This piece is the earthed outer half of a coaxial high-voltage connector on a vacuum gauge. Heights are from its lower face.

- The mouth is at 20 mm. The plug needs a 9.2 mm bore, 9 mm deep, with a catch groove of 10 mm diameter from 11.5 to 14 mm.
- It is welded on a stainless steel neck of 12.4 mm outside diameter, which has a centring register of 10.34 mm, 1 mm high.
- An existing weld seam, 10 mm across, lies inside at 4 to 4.5 mm and must not be touched.
- A live pin of 2.4 mm runs up the middle at 3.3 kV in air; keep 3 mm from it.
- A pulled cable loads the mouth with 150 N sideways.
- Indoor use, 0 to 80 °C. Quantity: 2,000 a year.

The neck is stainless, so 304L gives a sound weld, and every feature is round, so it is turned and bored from bar.

The lower part is a well of 10.4 mm, up to 8.5 mm high. It slips over the register with 0.06 mm play and passes the existing seam with 0.2 mm a side. Above it the bore narrows to the plug's 9.2 mm, which leaves 3.4 mm of air to the pin. The outside is 12 mm, so 0.8 mm of wall remains round the well and 1 mm behind the catch groove.

At the weld the outside grows to 12.4 mm to match the neck. A 0.3 mm chamfer inside clears the register's corner and leaves a face 0.7 mm wide. There, 150 N × 20 mm / 71 mm³ = 42 MPa if the weld fuses the full face. The mouth is rounded by 0.6 mm to lead the plug in.

The part in CadQuery (millimetres):

```python
"""Socket. Outer conductor of the connector. Its well stands clear of the feedthrough's seam."""

import cadquery as cq

HEIGHT = 94
EDGE = 0.3
WELD_D, SOCKET_Z = 12.4, 74
WELL_D = 10.4
SOCKET_D, SOCKET_BORE, SOCKET_H = 12, 9.2, HEIGHT - SOCKET_Z
LIP_D, LIP_H, LIP_R, MOUTH_R, BAND_H = 12.5, 1, 0.8, 0.6, 0.9
CATCH_D, CATCH_Z, CATCH_W, WELL_H = 10, 11.5, 2.5, 8.5  # the plug's catch groove
SOCKET_OUTLINE = [(WELD_D / 2, 0), (WELD_D / 2, BAND_H), (SOCKET_D / 2, BAND_H + EDGE),
                  (SOCKET_D / 2, SOCKET_H - LIP_H - EDGE), (LIP_D / 2, SOCKET_H - LIP_H), (LIP_D / 2, SOCKET_H)]

bore, well = SOCKET_BORE / 2, WELL_D / 2
socket = (
    cq.Workplane("XZ")
    .polyline(SOCKET_OUTLINE + [
        (bore, SOCKET_H), (bore, WELL_H + EDGE),
        (well, WELL_H), (well, EDGE), (well + EDGE, 0)])
    .close()
    .revolve(360, (0, 0, 0), (0, 1, 0))
    .faces(">Z").edges(cq.selectors.RadiusNthSelector(1)).fillet(LIP_R)
    .faces(">Z").edges(cq.selectors.RadiusNthSelector(0)).fillet(MOUTH_R)
)
catch = cq.Workplane("XY", origin=(0, 0, CATCH_Z)).circle(CATCH_D / 2).extrude(CATCH_W)

result = socket.cut(catch)
```
